- Keeps hands and a 12.5 mm probe out of a transformer case's warm-air outlet. One stands behind the front outlet, one behind the back.
- Heights are from the floor; "out" is from the middle of the case's depth.
- Side walls are 508 mm apart inside. One M6 screw comes through each, 516 high, 122 out.
- The walls are earthed, and bare where the guard bears on them. It must be earthed through them.
- The corner posts' inner faces are 167 out.
- Between the posts, a panel top 420 mm wide leans inward from 472 high to a tip 547 high, 126 out. It leaves open pockets at both ends.
- Core clamps reach 83 out. The cover's sheet is 608.5 high.
- Cover nuts, 11 mm across, stand 4 mm off the walls, 592 high, 131 out.
- The guard goes in from above, before panel and cover.
- Each passes 5 l/s of warm air through at least 100 cm².
- 1,000 a year, for a dry indoor room.

The guard must stop a probe wherever air can pass, so it is a slotted tray that opens outward and spans from wall to wall. It is punched from 2 mm DC01 steel, folded on four sides and painted, except where its side tabs bear on the walls: bare steel earths it there.

- **Slots:** 46 of 40 × 8 mm open 46 × 306 mm² = 141 cm². At 5 l/s the air moves at about 0.35 m/s.
- **Face:** 106 mm out, which is 23 mm from the clamps and leaves the air 18 mm at the slope's tip. It is 127 mm high and ends 5.5 mm under the cover's sheet.
- **Sill:** 57 mm deep at the bottom. It reaches to 4 mm from the posts and closes the pockets beside the slope from below.
- **Side tabs:** 28 mm deep, with 0.4 mm of play at each wall. They are 100 mm high and stop 5.5 mm below the cover nuts.
- **Top lip:** 22 mm, to stiffen the long upper edge.

The screw's nut sits on the outward side of the tray, where a spanner reaches it before the panel goes on.

CAD program (CadQuery, mm):

```python
"""Vent guard. A slotted tray from wall to wall that keeps hands out of the vent; its sill shuts off the gaps beside the slope.

Drawn as the front guard: z = 0 is 539.5 above the floor, y = 0 is 106 out from the middle of the case, and -y points out.
"""

import cadquery as cq

WIDTH = 512
WALL_T = 2
RELIEF = 1  # how far a cut edge stays back from a bend
LIP_PLAY = 0.4  # between each side tab and its wall; the screws pull the tabs against the walls
GUARD_SCREW_Y = 122
GUARD_SCREW_Z = 516
GUARD_Y, GUARD_Z, GUARD_H, GUARD_SILL, GUARD_LIP = 106, 476, 127, 57, 22
GUARD_TAB_W, GUARD_TAB_H = 28, 100
VENT_L = 40
VENT_W = 8
VENT_PITCH = (20, 55)
GUARD_VENTS = (23, 2)
SCREW_HOLE = 8


half, middle, short = WIDTH / 2 - WALL_T - LIP_PLAY, GUARD_H / 2, 2 * WALL_T + RELIEF

tray = (
    cq.Workplane("YZ")
    .moveTo(-GUARD_SILL, -middle)
    .lineTo(-2 * WALL_T, -middle)
    .tangentArcPoint((2 * WALL_T, 2 * WALL_T))
    .lineTo(0, middle - 2 * WALL_T)
    .tangentArcPoint((-2 * WALL_T, 2 * WALL_T))
    .lineTo(-GUARD_LIP, middle)
    .lineTo(-GUARD_LIP, middle - WALL_T)
    .lineTo(-2 * WALL_T, middle - WALL_T)
    .tangentArcPoint((WALL_T, -WALL_T))
    .lineTo(-WALL_T, 2 * WALL_T - middle)
    .tangentArcPoint((-WALL_T, -WALL_T))
    .lineTo(-GUARD_SILL, WALL_T - middle)
    .close()
    .extrude(half - short, both=True)
)

tabs = (
    cq.Workplane("XY", origin=(0, 0, short - middle))
    .moveTo(half, -GUARD_TAB_W)
    .lineTo(half, -2 * WALL_T)
    .tangentArcPoint((-2 * WALL_T, 2 * WALL_T))
    .lineTo(2 * WALL_T - half, 0)
    .tangentArcPoint((-2 * WALL_T, -2 * WALL_T))
    .lineTo(-half, -GUARD_TAB_W)
    .lineTo(WALL_T - half, -GUARD_TAB_W)
    .lineTo(WALL_T - half, -2 * WALL_T)
    .tangentArcPoint((WALL_T, WALL_T))
    .lineTo(half - 2 * WALL_T, -WALL_T)
    .tangentArcPoint((WALL_T, -WALL_T))
    .lineTo(half - WALL_T, -GUARD_TAB_W)
    .close()
    .extrude(GUARD_TAB_H)
)

vents = (
    cq.Workplane("XZ")
    .rarray(*VENT_PITCH, *GUARD_VENTS)
    .slot2D(VENT_L, VENT_W, 90)
    .extrude(WALL_T)
)

screw_holes = (
    cq.Workplane("YZ")
    .center(GUARD_Y - GUARD_SCREW_Y, GUARD_SCREW_Z - GUARD_Z - middle)
    .circle(SCREW_HOLE / 2)
    .extrude(half, both=True)
)

guard = tray.union(tabs).cut(vents).cut(screw_holes)

result = guard
```
